An ultrasonic sensor looks forward through the front shell of a cleaning robot. It needs a mount that also shapes its beam and closes the hole.

- The shell is ABS. It has a round hole of 40 mm, with a flat seat around it on the inside, 47 mm in diameter. From that seat to the shell's outer face is 6.7 mm at the hole's middle; the face leans back 3.8 degrees toward the top, and the seat is upright.
- The sensor is a cylinder, 9.9 mm in diameter and 7 mm long, fitted from behind.
- The mouth should use the whole hole and end level with the shell.
- Nothing may stand in front of the sensor and echo.
- There are 30 mm free behind the seat.
- Splashes and wiping from outside; no load beyond a finger's push.
- 2,000 a year, one per robot.

One small moulding can be mount, horn and plug. I make it of ABS like the shell, so the two glue well.

A flange of 45.8 mm seats behind the shell and is glued there. A finger's push from outside pulls it off its seat, so the glue takes the push: 50 N on a ring of 390 mm² are 0.13 MPa, which is little for glued ABS. From the flange a collar of 39.8 mm passes through the hole with 0.1 mm of play all round and ends 6.6 mm out at mid-height. The shell leans, so a square rim would stand 1.2 mm proud at the top and lie 1.4 mm deep at the foot. The rim therefore leans the same 3.8 degrees, from 5.3 mm out at the top to 7.9 mm at the foot, and is level with the shell within about 0.1 mm. Both faces of the cone follow it, which turns the beam up by 3.8 degrees at most, or 66 mm in 1 m. A notch in the flange's edge, 3 mm wide, shows which side is up.

Inside the collar a shallow cone narrows from 37.4 mm to a 10 mm throat. The sensor sits just behind the throat, so no ledge lies in its beam. A sleeve 7 mm long behind the seat centres it. The bore is at least 0.1 mm wider than the sensor and has no stop, so glue holds the sensor, with its back 1 mm inside the sleeve's end; the bore widens to 10.2 mm at the rear, for draft and easy entry.

Walls are kept between about 1.5 and 1.9 mm, with the back of the cone hollow, so the visible face doesn't sink. All surfaces draw along one axis, and the mould needs no slides.

CAD program (build123d, mm):

```python
"""Sensor horn."""

from build123d import *

HORN_D = 40
LEAN = 3.8  # degrees by which the shell leans back toward the top


def turned(points):
    """A solid of revolution about z, from its half section (radius, z)."""
    return Solid.revolve(Face(Wire.make_polygon([(r, 0, z) for r, z in points])), 360, Axis.Z)


r = HORN_D / 2 - 0.1
mouth = Pos(0, 0, 6.6) * Rot(-LEAN, 0, 0)  # the rim's plane follows the shell; +y is up
with BuildPart() as horn:  # z = 0 seats behind the shell; the transducer sits in the sleeve
    add(turned([(r + 3, -1.6), (r + 3, 0), (r, 0), (r - 0.2, 8.8), (r - 2, 8.8), (r - 1.75, -1.6)]))  # flange and collar
    add(turned([(6.6, -7), (6.8, 3), (5, 3), (5.1, -7)]))  # sleeve
    add(mouth * turned([(19, -1.75), (19, 1), (6, 1), (6, -6.26)]))  # the cone, with its back face
    add(mouth * turned([(0, -5.27), (3, -5.27), (18.7, 0), (22, 0), (22, 5), (0, 5)]), mode=Mode.SUBTRACT)  # its front face, and the rim
    add(Pos(0, r + 3) * turned([(0, -2), (1.5, -2), (1.5, 1), (0, 1)]), mode=Mode.SUBTRACT)  # this notch goes to the top

result = horn.part
```
